Rotor shaft of a servo motor, 2,000 a year. Positions are in mm from the mounting face, positive to the rear.

- Customer's pulley: 32 k6 from -60 to 0, key 10 x 8 x 45, pulled on by an M12 screw.
- Lip seal for a 35 shaft: 2 to 9.
- Ball bearings: 40 bore from 15 to 38, and 30 bore from 380 to 396. Each inner ring must be held both ways.
- Clamp ring with a 51 bore just behind the front bearing.
- Rotor core: 54 bore, 91 to 316, driven by a key 10 x 8 x 110 at its middle. The key's part outside the shaft adds 760 g mm of unbalance.
- Balance rings, 49.92 bore and 12 wide, shrunk on against each end of the core.
- Encoder: 1:10 taper, 9.25 at the mouth, drawn in by an M5 screw; shaft end at 402.
- Loads: 97 Nm, and 2,000 N of belt pull at -30, turning at 3000 rpm.

Belt pull and peak torque decide the drive end. Where the 32 end begins, bending is 32 x 2000 x 30 / (π x 32³) = 19 MPa and torsion 15 MPa, or 25 at the keyway. C45 carries this easily, and its seal track can be hardened.

The shaft is turned from bar and its seats are ground. Diameters rise from both ends to 54 at the core, so each piece slides on from its own end. The ring seats are 50, below the core's 54, and a 49 shoulder stops the front bearing and passes the clamp ring. A 37 shoulder stops the rear one. Circlip grooves hold the other sides.

Keyways are 5 deep and slightly tight. Beyond each end of the core key lies an empty slot, 43 long, on the same side. Together they remove about 31 g at radius 24.4, or 760 g mm, which cancels the key.

The tail has the taper with an M5 thread behind it; the drive end has an M12 thread.

CAD program (build123d, mm):

```python
"""Shaft."""

from math import radians, tan
from build123d import *

THREAD = {2.5: (0.45, 2.05), 3: (0.5, 2.5), 4: (0.7, 3.3), 5: (0.8, 4.2), 8: (1.25, 6.8), 12: (1.75, 10.2)}
DRILL_POINT = 140
LEAD_IN = 0.5
FRONT_BEARING, FRONT_BEARING_AT = (40, 90, 23), 15  # 6308-2RS C3
REAR_BEARING, REAR_BEARING_AT = (30, 62, 16), 380  # 6206-2RS C3
SEAL = (35, 50, 7)  # DIN 3760
FRONT_CLIP, REAR_CLIP, CLIP_PLAY = (37.5, 1.75, 46), (28.6, 1.5, 36), 0.1  # DIN 471
RETAINER_AT = FRONT_BEARING_AT + FRONT_BEARING[2]
CORE_AT, CORE_L = 91, 225
CORE_END = CORE_AT + CORE_L
RING_T = 12
CORE_SEAT_D = 54
RING_SEAT_D = 50
CORE_PRESS = 0.02
BEARING_PRESS = 0.01
CORE_KEY_L = 110
COUNTER_SLOT_L, COUNTER_SLOT_WEB = 43, 5  # an empty slot beyond each end of the core key balances what the key adds on its side
END_D, END_L, END_OVER, CENTRE_THREAD_DEPTH, END_CENTRE_D = 32, 60, 0.01, 28, 15
KEY = (45, 10, 8)
KEYWAY_DEPTH = 5
KEY_PRESS = 0.03
KEYWAY_W = KEY[1] - KEY_PRESS
SEAL_TRACK_END, SHOULDER_D, TAIL_D, SHAFT_END = 9, 49, 37, 402
TAPER_D = 9.25
TAPER_BORE_L = 13
TAPER_THREAD_DEPTH = 24
TAIL_CENTRE_D = 10.5
DOWN = (Align.CENTER, Align.CENTER, Align.MAX)


def outline(corners, plane=Plane.XY):
    """A closed sketch through corners (x, y) or (x, y, corner radius)."""
    if sum(a[0] * b[1] - a[1] * b[0] for a, b in zip(corners, [*corners[1:], corners[0]])) < 0:
        corners = corners[::-1]
    with BuildSketch(plane) as sketch:
        Polygon(*[c[:2] for c in corners], align=None)
        for radius in sorted({c[2] for c in corners if len(c) > 2}):
            spots = [Vector(c[:2]) for c in corners if len(c) > 2 and c[2] == radius]
            fillet([v for v in sketch.vertices() if any((Vector(v) - s).length < 1e-4 for s in spots)], radius)
    return sketch.sketch


def half_section(corners):
    """Half of a round piece's section: corners (radius, z)."""
    return outline(corners, Plane.XZ)


def ring_section(bore, outside, z0, z1, edge=0):
    a, b = bore / 2, outside / 2
    if not edge:
        return half_section([(a, z0), (b, z0), (b, z1), (a, z1)])
    return half_section([(a + edge, z0), (b - edge, z0), (b, z0 + edge), (b, z1 - edge), (b - edge, z1), (a + edge, z1), (a, z1 - edge), (a, z0 + edge)])


def drill_depth(size, thread_depth):
    return thread_depth + 3 * THREAD[size][0]


def point_length(d):
    return d / 2 / tan(radians(DRILL_POINT / 2))


def blind_hole(d, depth):
    with BuildPart() as hole:
        revolve(half_section([(0, 0), (d / 2, 0), (d / 2, -depth), (0, -depth - point_length(d))]), Axis.Z)
    return hole.part


def tapped_hole(size, depth):
    with BuildPart() as hole:
        add(blind_hole(THREAD[size][1], drill_depth(size, depth)))
        Cylinder(size / 2, depth, align=DOWN)
    return hole.part


def shaft_outline():
    """Corners (radius, station) of the shaft from the drive end to the tail, without the circlip grooves."""
    end, track, front, rear = (END_D + END_OVER) / 2, SEAL[0] / 2, (FRONT_BEARING[0] + BEARING_PRESS) / 2, (REAR_BEARING[0] + BEARING_PRESS) / 2
    seat, ring, first, last = (CORE_SEAT_D + CORE_PRESS) / 2, RING_SEAT_D / 2, CORE_AT - RING_T, CORE_END + RING_T
    return [(end - 1, -END_L), (end, 1 - END_L), (end, 0), (track - 0.6, 0), (track, 1.5), (track, SEAL_TRACK_END), (front - LEAD_IN, SEAL_TRACK_END), (front, SEAL_TRACK_END + LEAD_IN),
            (front, RETAINER_AT), (SHOULDER_D / 2, RETAINER_AT), (SHOULDER_D / 2, first - 3), (ring, first - 1), (ring, CORE_AT), (seat, CORE_AT),
            (seat, CORE_END - 2), (seat - 0.7, CORE_END), (ring, CORE_END), (ring, last + 1), (ring - 0.7, last + 3), (TAIL_D / 2, last + 8), (TAIL_D / 2, REAR_BEARING_AT), (rear, REAR_BEARING_AT),
            (rear, SHAFT_END - 1), (rear - 1, SHAFT_END)]


def clip_grooves():
    """Diameter, first station and width of the two circlip grooves."""
    front, rear = FRONT_CLIP[1] + CLIP_PLAY, REAR_CLIP[1] + CLIP_PLAY
    return [(FRONT_CLIP[0], FRONT_BEARING_AT - front, front), (REAR_CLIP[0], REAR_BEARING_AT + REAR_BEARING[2], rear)]


def taper_radius(depth):
    return (TAPER_D - depth / 10) / 2


def keyways():
    """Shaft diameter, middle station and length of the keyways for the pulley and for the core, and of the two slots that balance the core key."""
    middle, aside = CORE_AT + CORE_L / 2, (CORE_KEY_L + COUNTER_SLOT_L) / 2 + COUNTER_SLOT_WEB
    return [(END_D, -END_L / 2, KEY[0]), (CORE_SEAT_D, middle, CORE_KEY_L), *[(CORE_SEAT_D, middle + way * aside, COUNTER_SLOT_L) for way in (-1, 1)]]


with BuildPart() as shaft:
    revolve(half_section([(0, -END_L), *shaft_outline(), (0, SHAFT_END)]), Axis.Z)
    for d, z, width in clip_grooves():
        revolve(ring_section(d, CORE_SEAT_D, z, z + width), Axis.Z, mode=Mode.SUBTRACT)
    with Locations(Location((0, 0, -END_L), (180, 0, 0))):
        add(tapped_hole(12, CENTRE_THREAD_DEPTH), mode=Mode.SUBTRACT)
        Cone(0, END_CENTRE_D / 2, END_CENTRE_D / 2 / tan(radians(30)), align=DOWN, mode=Mode.SUBTRACT)
    with Locations((0, 0, SHAFT_END)):
        add(tapped_hole(5, TAPER_THREAD_DEPTH), mode=Mode.SUBTRACT)
        Cone(taper_radius(TAPER_BORE_L), taper_radius(0), TAPER_BORE_L, align=DOWN, mode=Mode.SUBTRACT)
        Cone(0, TAIL_CENTRE_D / 2, TAIL_CENTRE_D / 2 / tan(radians(30)), align=DOWN, mode=Mode.SUBTRACT)
    for d, middle, length in keyways():
        with BuildSketch(Plane.YZ.offset(d / 2 - KEYWAY_DEPTH)):
            with Locations((0, middle)):
                SlotOverall(length, KEYWAY_W, rotation=90)
        extrude(amount=KEY[2], mode=Mode.SUBTRACT)

result = shaft.part
```
